- Purpose: hold discs of 38 to 110 mm by their outside in a three-jaw lathe chuck. It is one of a loose set of three that the turner winds in when needed; 5,000 of this one a year.
- Sizes are from the chuck axis (radius) and its back (z). The chuck's face lies at z 58, and the jaw may reach z 95.
- It slides in a slot with two ribs: 16 wide above z 54.5, 9 between the ribs down to z 46, 16.5 below, floor at z 39. Play 0.04.
- A rotating spiral below moves it: pitch 7, thread 3.2 wide between z 39.5 and 42.55, flank radii from 25.7 to 45.9. At a reference position the turns cross at radii 27.9, 34.9 and 41.9; from there the jaw moves 5.3 inward and 25.7 outward, where the spiral is about to let go of the first of the three.
- Its two partners mesh a third and two thirds of a pitch further out; the turner must be able to tell them apart.
- Clamping force 10 kN, overload 13 kN.

Discs gripped from outside need steps that rise outward. From the face I set treads at z 65 and 74 and the top at z 83, so each riser is 9 high. In the reference position the risers stand at radii 24 and 44.5. With the inward travel the first starts at 37 mm diameter, and the second takes over before the first runs out.

The risers are hollow, with radii of 37.5 and 58, concentric with the chuck when the jaw stands 13.5 outward. Smaller discs touch them in the middle. Each has a V groove for bite and a slanted relief at its root, so that a sharp-edged disc seats on the tread.

Below, 8.54 high grooves run on the ribs, and seven crescent teeth, 3.6 wide, fit the spiral's 3.8 mm groove. One dot on each side of the web identifies the jaw. The blank is forged in 16MnCr5, milled and case-hardened; guides, risers and treads are ground.

The model, in build123d:

```python
"""Reverse jaw 1."""

from functools import cache
from math import cos, pi, radians, sin, tan
from build123d import *

BODY_D = 125
BODY_H = 58
HUB_D = 50
FIT = 0.04
JAW_ANGLES = (150, 270, 390)  # jaws 1, 2 and 3, in the order in which the spiral meets them
SLOT_W = 16
RIB_BOTTOM = 46
RIB_TOP = 54.5
DOT_D, DOT_X, DOT_PITCH = 2, 58, 4  # one, two or three dots pair each jaw with its slot
JAW_W, WEB_W, WEB_CORNER, JAW_CHAMFER = SLOT_W - FIT, 7, 1, 0.8
GUIDE_Z, GUIDE_H = (RIB_BOTTOM + RIB_TOP) / 2, RIB_TOP - RIB_BOTTOM + FIT
GUIDE_CHAMFER = 0.3  # clears the corners that the grinding wheel leaves at the ribs' roots
NOSE_X, NOSE_W, NOSE_ANGLE = 6.5, 4, 120
STEPS = ((24, 83), (44.5, 73.4), (62.5, 64.4))  # the chuck's other jaws, which step down outward: outer radius and top of each level; the first is rounded down to enter a ring of 38
PADS = ((37.3, 74), (55.8, 65))  # the same for the ground seats in front of the risers
VEE_DEPTH, VEE_ABOVE_PAD = 1.3, 5.2  # grip grooves of the risers; the nose's notches are as deep
NOTCH_TOP, NOTCH_PITCH, NOTCHES = 78, 5.5, 6
RIDGE_PITCH, RIDGE_DEPTH, RIDGES = 0.5, 0.15, 76
RELIEF_W, RELIEF_IN, RELIEF_ANGLE = 2, 0.6, 45  # slanted slot at each riser's root
TOOTH_ROOT, TOOTH_TIP, TOOTH_W, TOOTH_FILLET, JAW_TEETH = 43, 40, 3.6, 0.5, 7
BAR_MAX = 40
TRUED_AT = BAR_MAX / 2 - NOSE_X  # how far out the reverse jaws stand while their risers are ground
REVERSE_STEPS = ((NOSE_X, PADS[1][1]), (STEPS[0][0], PADS[0][1]), (STEPS[1][0], STEPS[0][1]))  # this jaw: inner end and top of each level
SCROLL_D = 92
PITCH = 7
LEAD = PITCH / (2 * pi)  # how far the spiral's centre of curvature lies beside a jaw's middle
DOWN = (Align.CENTER, Align.CENTER, Align.MAX)


def polar(r, angle):
    return r * cos(radians(angle)), r * sin(radians(angle))


def corners(sketch, *points):
    return [sketch.vertices().sort_by_distance((*p, 0))[0] for p in points]


def dots(number):
    """Where the dots of that jaw and its slot lie along x."""
    return [DOT_X - k * DOT_PITCH for k in range(number)]


def spiral_r(angle):
    """Radius of the middle of the scroll's thread."""
    return HUB_D / 2 + PITCH * angle / 360


def jaw_teeth(number):
    """Where the middle of each tooth lies: a third of a pitch further out from jaw to jaw."""
    first = spiral_r(JAW_ANGLES[number - 1]) - 2.5 * PITCH
    return [first + k * PITCH for k in range(JAW_TEETH)]


BEVEL_X = NOSE_X + (JAW_W - NOSE_W) / 2 / tan(radians(NOSE_ANGLE / 2))  # where the nose reaches full width
HOLLOW_R, ROUND_R = SCROLL_D / 2, HUB_D / 2  # tooth flanks: as flat as the outermost turn, as tight as the innermost
JAW_END = STEPS[-1][0]
RISERS = [(radius, pad) for (radius, _), (_, pad) in zip(STEPS, PADS)]
REVERSE_RISERS = [(x, tread) for (_, tread), (x, _) in zip(REVERSE_STEPS, REVERSE_STEPS[1:])]
RIDGE_TOP = STEPS[0][1] - JAW_CHAMFER - RIDGE_PITCH / 2


def jaw_plan(outer, inner=NOSE_X):
    """Outline of one level: the bevelled nose or a hollow riser, flat sides and a round outer end."""
    half = JAW_W / 2
    with BuildSketch() as plan:
        Polygon((NOSE_X, -NOSE_W / 2), (BEVEL_X, -half), (outer + 1, -half), (outer + 1, half), (BEVEL_X, half),
                (NOSE_X, NOSE_W / 2), align=None)
        Circle(outer, mode=Mode.INTERSECT)
        if inner > NOSE_X:
            with Locations((-TRUED_AT, 0)):
                Circle(inner + TRUED_AT, mode=Mode.SUBTRACT)
        chamfer(corners(plan, *[(x, y) for x in (inner, outer) if x > NOSE_X for y in (half, -half)]), JAW_CHAMFER)
    return plan.sketch


def vee(depth):
    """Section of a 90 degree groove, depth deep toward -x."""
    with BuildSketch(mode=Mode.PRIVATE) as section:
        Polygon((-depth, 0), (depth / 2, -1.5 * depth), (depth / 2, 1.5 * depth), align=None)
    return section.sketch


@cache
def jaw_blank(reverse):
    """All that the three jaws of a set have in common."""
    if reverse:
        plans = [(jaw_plan(JAW_END, x), top) for x, top in REVERSE_STEPS]
        risers, facing, centre = REVERSE_RISERS, 180, -TRUED_AT
    else:
        plans = [(jaw_plan(radius), top) for radius, top in STEPS + PADS]
        risers, facing, centre = RISERS, 0, 0
    levels = []
    for plan, top in plans:
        with BuildPart() as level:
            extrude(Pos(0, 0, TOOTH_ROOT) * plan, top - TOOTH_ROOT)
            chamfer(level.edges().group_by(Axis.Z)[-1], JAW_CHAMFER)
        levels.append(level.part)
    groove, ridge = vee(VEE_DEPTH), vee(RIDGE_DEPTH)
    with BuildPart() as jaw:
        add(levels)
        with BuildSketch(Plane.YZ):  # guide grooves, with chamfered edges
            with Locations([(side * (WEB_W + JAW_W) / 2, GUIDE_Z) for side in (1, -1)]):
                RectangleRounded(JAW_W, GUIDE_H, WEB_CORNER)
            with Locations((0, GUIDE_Z)), GridLocations(JAW_W, GUIDE_H, 2, 2):
                RegularPolygon(GUIDE_CHAMFER, 4)
        extrude(amount=BODY_D, mode=Mode.SUBTRACT)
        with BuildSketch(Plane.XZ):  # a grip groove round each riser
            with Locations([(x, tread + VEE_ABOVE_PAD) for x, tread in risers]):
                add(groove, rotation=facing)
        revolve(axis=Axis((centre, 0, 0), (0, 0, 1)), mode=Mode.SUBTRACT)
        with BuildSketch(Plane.XZ):  # reliefs at the risers' roots, notches across the nose
            with Locations([(x - RELIEF_IN * cos(radians(facing)), tread) for x, tread in risers]):
                Rectangle(2 * RELIEF_W, RELIEF_W, abs(facing - RELIEF_ANGLE), (Align.MIN, Align.CENTER))
            with Locations([(NOSE_X, NOTCH_TOP - k * NOTCH_PITCH) for k in range(NOTCHES)]):
                add(groove, rotation=180)
        extrude(amount=JAW_W, both=True, mode=Mode.SUBTRACT)
        for side in () if reverse else (1, -1):  # fine ridges across both bevels
            outward = polar(1, side * (90 + NOSE_ANGLE / 2))
            along = polar(1, side * NOSE_ANGLE / 2)
            with BuildSketch(Plane((NOSE_X, side * NOSE_W / 2, RIDGE_TOP), (*outward, 0), (*along, 0))):
                with Locations([(0, -side * k * RIDGE_PITCH) for k in range(RIDGES)]):
                    add(ridge)
            extrude(amount=JAW_W, both=True, mode=Mode.SUBTRACT)
    return jaw.part


@cache
def jaw_tooth():
    """One crescent tooth, with its middle at x = 0 and filleted roots."""
    with BuildPart() as tooth:
        with BuildSketch(Plane.XY.offset(TOOTH_TIP)):
            Rectangle(PITCH, JAW_W)
        extrude(amount=TOOTH_ROOT - TOOTH_TIP)
        for radius, side in ((ROUND_R, 1), (HOLLOW_R, -1)):
            with BuildSketch(Plane.XZ.offset(-LEAD)) as gap:
                with Locations((side * TOOTH_W / 2, TOOTH_ROOT)):
                    Rectangle(PITCH, PITCH, align=(Align.MIN if side > 0 else Align.MAX, Align.MAX))
                fillet(corners(gap, (side * TOOTH_W / 2, TOOTH_ROOT)), TOOTH_FILLET)
            revolve(axis=Axis((side * TOOTH_W / 2 - radius, LEAD, 0), (0, 0, 1)), mode=Mode.SUBTRACT)
    return tooth.part


number = 1
number = number
reverse = True

blank, tooth, plan = jaw_blank(reverse), jaw_tooth(), jaw_plan(JAW_END)
with BuildPart() as jaw:
    with Locations([(x, 0) for x in jaw_teeth(number)]):
        add(tooth)
    extrude(plan, BODY_H, (0, 0, 1), mode=Mode.INTERSECT)  # the nose's bevels run on over the first tooth
    add(blank)
    with Locations([Pos(x, side * WEB_W / 2, GUIDE_Z) * Rot(-90 * side, 0, 0) for x in dots(number) for side in (1, -1)]):
        Cone(0, DOT_D / 2, DOT_D / 2, align=DOWN, mode=Mode.SUBTRACT)

result = jaw.part
```
